The lower plate of a cell-migration assay holds 200 µl under each of 96 hanging cups and is imaged from below at 37 °C. From its centre on the bench, with A1 at (-49.5, 31.5), wells lie 12 x 8 at 9 mm pitch; the foot is 127.76 x 85.48 mm with a flange 6.10 high, and a lid needs the body within 123.5 x 81.5 and 14.35 high. An insert's band, 121.1 x 79.1 mm inside, rests at z = 13.35; its cups, 5.2 mm across, end at 8.35 with liquid to 13.0, and its cross-shaped legs, 3.2 mm wide, reach down to 5.85 at (±45, 27) and (±36, -27). So that neither goes on reversed, band and lid are bevelled at the A1 corner, on the inside by 3.8 and 4.8 mm along each edge. Grippers squeeze the flange with 15 N, and the foot must also stand over a lid ridge 124 x 82 mm and 0.8 high; 200,000 a year are needed, at low cost.

Imaging from below asks for a clear, flat floor, and low cost for one piece, so I mould the plate in clear medical polystyrene. The bores taper from 6.6 to 6.4 mm, which leaves 0.65 mm round each cup and brings 200 µl level with the cups' liquid at 13.0 mm. There the bore flares at 45° to 7.6 mm, and the edge stops liquid wicking up the gap.

Floors and well walls are both 0.7 mm, so they fill and cool alike. Four blind sockets, 3.7 mm across and 8.75 mm deep, take the legs with 1.25 mm to spare below. A 1 mm lip with a chamfered lead-in sits inside the insert's band with 0.25 mm a side.

The shell is hollow from below. The flange wall is 1.5 mm thick, and ten 0.8 mm ribs tie it to webs round the wells against the grippers. They stop 1.1 mm above the foot, clear of the ridge. Shallow upright grooves on the long sides give grip and follow the mould's pull.

The part in build123d (millimetres):

```python
"""Reservoir."""

from math import dist, radians, sqrt, tan
from build123d import *

WALL = 1.2
DRAFT, RIB_DRAFT = 1, 0.5
SLOPE = tan(radians(DRAFT))
EDGE_R, LEAST_CORNER_R = 0.4, 0.7
PITCH, COLUMNS, ROWS = 9, 12, 8  # wells 96: A1 lies 14.38 and 11.24 from the edges
FIELD_L, FIELD_W = PITCH * (COLUMNS - 1), PITCH * (ROWS - 1)
FOOT_L, FOOT_W, FOOT_R = 127.76, 85.48, 3.18  # SBS plate
FLANGE_H, PLATE_H = 6.1, 14.35  # SBS plate
FOOT_WALL = 1.5  # wide enough to stand on the lid of a plate below
BODY_L, BODY_W, BODY_R = 123.5, 81.5, 2  # SBS top
BODY_KEY = 6  # chamfer at A1
RIM_H = 1  # well rims and locating lip above the deck
LIP_PLAY, LIP_LEAD = 0.25, 0.6  # the lip centres the insert's band
WELL_D, WELL_FLOOR_D, WELL_DEPTH = 6.6, 6.4, 10.45  # 360 microlitres to the brim without a cup
FILL_Z = 13  # 200 microlitres in a well and 60 in its cup both stand at this height
WELL_FLARE = 0.5  # the bore opens at 45 degrees there: its edge pins the meniscus and stops wicking
WELL_WALL, WELL_R, WELL_RIM_W = 0.7, 0.25, 0.5  # the floor is as thick as the wall that feeds it
WEB_OUT = 2.5  # the outermost webs stand off the wells' centres, so that the ribs end clear of the wells
SOCKET_D, SOCKET_BOSS = 3.7, 5  # blind sockets for the insert's legs
RIB_T, RIB_Z = 0.8, 1.1  # ribs across the hollow border, clear of a stacked lid's ridge
RIB_X, RIB_Y = 4 * PITCH, 3 * PITCH
GRIP_PITCH, GRIP_COUNT, GRIP_GAP = 1, 47, 4  # two fields of grooves on a long side
GRIP_W, GRIP_DEPTH, GRIP_Z = 0.45, 0.2, 0.5
DECK_Z, FLOOR_Z = PLATE_H - RIM_H, PLATE_H - WELL_DEPTH
UNDER_DECK, UNDER_FLANGE = DECK_Z - WALL, FLANGE_H - WALL
LEG_BACK_X, LEG_FRONT_X, LEG_Y = 5 * PITCH, 4 * PITCH, 3 * PITCH  # reversed, no leg finds a socket
LEGS = [(side * x, y) for x, y in ((LEG_BACK_X, LEG_Y), (LEG_FRONT_X, -LEG_Y)) for side in (-1, 1)]
FOOT_PLAN = (FOOT_L, FOOT_W, FOOT_R, 0)
BODY_PLAN = (BODY_L, BODY_W, BODY_R, BODY_KEY)


def wells():
    return GridLocations(PITCH, PITCH, COLUMNS, ROWS)


def between_wells(columns, rows):
    """Places for webs; round a socket its boss ties the wells instead."""
    grid = GridLocations(PITCH, PITCH, columns, rows).local_locations
    return Locations(*[p for p in grid if all(dist((p.position.X, p.position.Y), at) > PITCH for at in LEGS)])


def outline(plan, inset):
    """A rounded rectangle with its chamfer at A1, drawn in by inset all round."""
    length, width, radius, key = plan
    with BuildSketch() as sketch:
        Rectangle(length - 2 * inset, width - 2 * inset)
        if key:
            chamfer(sketch.vertices().group_by(Axis.X)[0].sort_by(Axis.Y)[-1], key - inset * (2 - sqrt(2)))
        fillet(sketch.vertices(), max(radius - inset, LEAST_CORNER_R))
    return sketch.sketch


def tier(plan, height, inset=0):
    """A drafted block with a rounded top edge: the outside of a shell or, inset, its hollow."""
    with BuildPart() as part:
        extrude(outline(plan, inset), height, taper=DRAFT)
        fillet(part.edges().group_by(Axis.Z)[-1], EDGE_R)
    return part.part


def bead(plan, inset, width, height):
    """A low drafted wall that follows an outline."""
    with BuildPart() as part:
        with BuildSketch():
            add(outline(plan, inset))
            add(outline(plan, inset + width), mode=Mode.SUBTRACT)
        extrude(amount=height)
        draft(part.faces().filter_by(Axis.Z, reverse=True), Plane.XY, DRAFT)
    return part.part


def turned(*profile, floor_r=0):
    """The solid that a profile of (radius, z) points sweeps about z."""
    with BuildPart() as part:
        with BuildSketch(Plane.XZ):
            Polygon(*profile, align=None)
        revolve()
        if floor_r:
            fillet(part.edges().group_by(Axis.Z)[0], floor_r)
    return part.part


def blade(*profile, thickness=RIB_T):
    """A drafted rib that hangs under a deck, from a profile of (x, z) points."""
    with BuildPart() as part:
        with BuildSketch(Plane.XZ):
            Polygon(*profile, align=None)
        extrude(amount=thickness / 2, both=True)
        draft(part.faces().filter_by(Axis.Y), Plane.XY.offset(max(z for _, z in profile)), -RIB_DRAFT)
    return part.part


def web(length):
    return blade((-length / 2, FLOOR_Z), (length / 2, FLOOR_Z), (length / 2, UNDER_DECK), (-length / 2, UNDER_DECK))


def border_rib(field, body, foot):
    """From the outermost web into the walls of body and flange."""
    start, wall, flange = field / 2 + WEB_OUT, (body - WALL) / 2, (foot - FOOT_WALL) / 2
    step, top = UNDER_FLANGE + WALL / 2, UNDER_DECK + WALL / 2
    return blade((start, FLOOR_Z), (wall - WALL, RIB_Z), (flange, RIB_Z), (flange, step), (wall, step), (wall, top), (start, top))


mouth, under_floor, socket_z = WELL_D / 2 + WELL_FLARE, FLOOR_Z - WELL_WALL, FLOOR_Z + WELL_WALL
rim, lean = mouth + WELL_RIM_W, RIM_H * SLOPE
well = turned((0, under_floor), (WELL_FLOOR_D / 2 + WELL_WALL, under_floor), (WELL_D / 2 + WELL_WALL, UNDER_DECK),
              (rim + lean, DECK_Z), (rim, PLATE_H), (0, PLATE_H))
bore = turned((0, FLOOR_Z), (WELL_FLOOR_D / 2, FLOOR_Z), (WELL_D / 2, FILL_Z), (mouth - lean, FILL_Z + WELL_FLARE),
              (mouth, PLATE_H), (0, PLATE_H), floor_r=WELL_R)
with BuildPart() as groove:
    with BuildSketch(Plane.XY.offset(GRIP_Z)):
        Polygon((-GRIP_DEPTH, 0), (GRIP_DEPTH, -GRIP_W), (GRIP_DEPTH, GRIP_W), align=None)
    extrude(amount=FLANGE_H, dir=(-SLOPE, 0, 1))

with BuildPart() as part:
    # flange and body, hollow from below
    add(tier(FOOT_PLAN, FLANGE_H))
    with Locations((0, 0, FLANGE_H)):
        add(tier(BODY_PLAN, DECK_Z - FLANGE_H))
    add(tier(FOOT_PLAN, UNDER_FLANGE, FOOT_WALL), mode=Mode.SUBTRACT)
    with Locations((0, 0, UNDER_FLANGE)):
        add(tier(BODY_PLAN, UNDER_DECK - UNDER_FLANGE, WALL), mode=Mode.SUBTRACT)

    # locating lip with its lead-in
    with Locations((0, 0, DECK_Z)):
        add(bead(BODY_PLAN, WALL + LIP_PLAY, WALL, RIM_H))
    chamfer(part.faces().sort_by(Axis.Z)[-1].outer_wire().edges(), LIP_LEAD)

    # webs round the field, and along its inner rows and columns
    with GridLocations(0, FIELD_W + 2 * WEB_OUT, 1, 2):
        add(web(FIELD_L))
    with GridLocations(FIELD_L + 2 * WEB_OUT, 0, 2, 1):
        add(web(FIELD_W), rotation=(0, 0, 90))
    with between_wells(COLUMNS - 1, ROWS - 2):
        add(web(PITCH / 2))
    with between_wells(COLUMNS - 2, ROWS - 1):
        add(web(PITCH / 2), rotation=(0, 0, 90))

    # four sockets, each in a boss between four wells
    with BuildSketch(Plane.XY.offset(UNDER_DECK)), Locations(*LEGS):
        Rectangle(SOCKET_BOSS, SOCKET_BOSS)
    extrude(amount=FLOOR_Z - UNDER_DECK, taper=RIB_DRAFT)
    with BuildSketch(Plane.XY.offset(DECK_Z)), Locations(*LEGS):
        Circle(SOCKET_D / 2)
    extrude(amount=socket_z - DECK_Z, taper=RIB_DRAFT, mode=Mode.SUBTRACT)

    # two ribs at each end, three on each long side
    with GridLocations(0, 2 * RIB_Y, 1, 2), PolarLocations(0, 2):
        add(border_rib(FIELD_L, BODY_L, FOOT_L))
    with GridLocations(RIB_X, 0, 3, 1), PolarLocations(0, 2, start_angle=90):
        add(border_rib(FIELD_W, BODY_W, FOOT_W))

    # flat-bottomed wells with flared mouths and raised rims
    with wells():
        add(well)
        add(bore, mode=Mode.SUBTRACT)

    # grip grooves that run out at the top of the flange
    with GridLocations(GRIP_GAP + GRIP_COUNT * GRIP_PITCH, 0, 2, 1), GridLocations(GRIP_PITCH, 0, GRIP_COUNT, 1):
        with PolarLocations(FOOT_W / 2, 2, start_angle=90):
            add(groove.part, mode=Mode.SUBTRACT)

result = part.part
```
